Two 6205 ball bearings carry a robot's wheel axle. This ring keeps their inner rings apart and turns with them.

- Steel axle, 25 mm in diameter.
- 17 mm between the bearings' facing sides. A second ring, with a 45 mm bore, stands between the outer rings and must be equally long, or the balls are loaded sideways.
- The inner rings' end faces reach out to 33.6 mm diameter; nothing may touch the seals beyond that.
- An M8 screw in the axle's end clamps hub, inner rings and this ring together, with up to 15 kN.
- The space is greased and sealed from mud, but swings from frost to summer heat.
- We need 60 a year.

What matters here is length and squareness, so the ring is turned, parted off, and then faced to the same 17 mm as the ring between the outer races. I make it of C45 steel. It stands in the clamped stack on a steel axle, so both grow alike with heat, and the ring takes nothing off the screw's tension.

The outside is 32 mm, which bears on the inner rings but stops short of the seals at 33.6 mm. It also leaves 6.5 mm to the ring around it. The bore is 25.1 mm, a slip fit, because the bearings centre themselves on the axle and the ring only has to pass over it. The section is π/4 x (32² - 25.1²) = 309 mm², so 15 kN gives 49 MPa.

The part in build123d (millimetres):

```python
"""Inner spacer."""

from build123d import *

WHEEL_BEARING, WHEEL_BEARINGS_AT = (25, 52, 15), (38, 70)  # 6205
WHEEL_SPACERS = ((25.1, 32), (45, 51.8))  # between the inner and between the outer rings
WHEEL_SPACER_L = WHEEL_BEARINGS_AT[1] - WHEEL_BEARINGS_AT[0] - WHEEL_BEARING[2]


def outline(points, plane=Plane.XY):
    """A sketch through corners (u, v) or (u, v, radius)."""
    with BuildSketch(plane) as sketch:
        Polygon(*[p[:2] for p in points], align=None)
        for u, v, radius in (p for p in points if len(p) == 3):
            fillet(sketch.vertices().sort_by_distance((u, v, 0))[0], radius)
    return sketch.sketch


def half_section(*points):
    """A sketch through corners (radius, z), to revolve about Z."""
    return outline(points, Plane.XZ)


def make_ring(inside, outside, high):
    with BuildPart() as ring:
        revolve(half_section((inside / 2, 0), (outside / 2, 0), (outside / 2, high), (inside / 2, high)), Axis.Z)
    return ring.part


result = make_ring(*WHEEL_SPACERS[0], WHEEL_SPACER_L)
```
